- Clamps the outer ring of a motor's rear bearing into its bracket, so that the shaft can't creep along its axis.
- The bearing's outer ring is 15 mm outside and 12.8 mm inside, and stands 0.08 to 0.2 mm proud of the bracket's hub face.
- Two M2 tapped holes in that face lie opposite each other, 20.6 mm apart.
- The inner ring, 8.9 mm across, and the shaft turn at up to 5,000 rpm and must stay clear.
- Hard potting faces the hub at a distance of 3.6 mm; everything, fasteners included, has to fit in between.
- An outward pull of 39 N on the shaft ends here.
- Make 30,000 a year.

Height and centring decide this part. On a ring 0.2 mm proud, a 1.5 mm plate with pan heads of 1.6 mm would leave only 0.3 mm to the potting, and nothing would centre it. So the screws are countersunk, and the sinks set the thickness: 4.7 mm across at 90° goes 1.25 mm deep and leaves 0.75 mm of straight hole in 2 mm of steel. The 39 N pull would be content with less.

It is blanked and pierced from DC01, then drilled and countersunk. The shape is a 19 mm disc with two ears of 3.2 mm radius round the screws, blended by 1 mm.

The hole in the middle is 12.6 mm, so the plate covers the full width of the outer ring and clears the turning inner ring by 1.85 mm all round. The countersinks centre the plate, so it needs no locating edge. Because the bearing always stands proud, the plate presses on the ring and never on the hub first.

The part in build123d (millimetres):

```python
"""Bearing retainer."""

from build123d import *

LIP_D = 12.6
RETAINER_T = 2
RETAINER_D = 19
RETAINER_EAR_R = 3.2
RETAINER_R = 10.3
RETAINER_HOLE_D = 2.2
RETAINER_SINK_D = 4.7

with BuildPart() as retainer:
    with BuildSketch() as plate:
        Circle(RETAINER_D / 2)
        SlotCenterToCenter(2 * RETAINER_R, 2 * RETAINER_EAR_R)
        fillet([v for v in plate.vertices() if abs(v.X) < RETAINER_R - 0.1 and abs(v.Y) > 1], 1)
        Circle(LIP_D / 2, mode=Mode.SUBTRACT)
    extrude(amount=RETAINER_T)
    with Locations((0, 0, RETAINER_T)), PolarLocations(RETAINER_R, 2):
        CounterSinkHole(RETAINER_HOLE_D / 2, RETAINER_SINK_D / 2, counter_sink_angle=90)

result = retainer.part
```
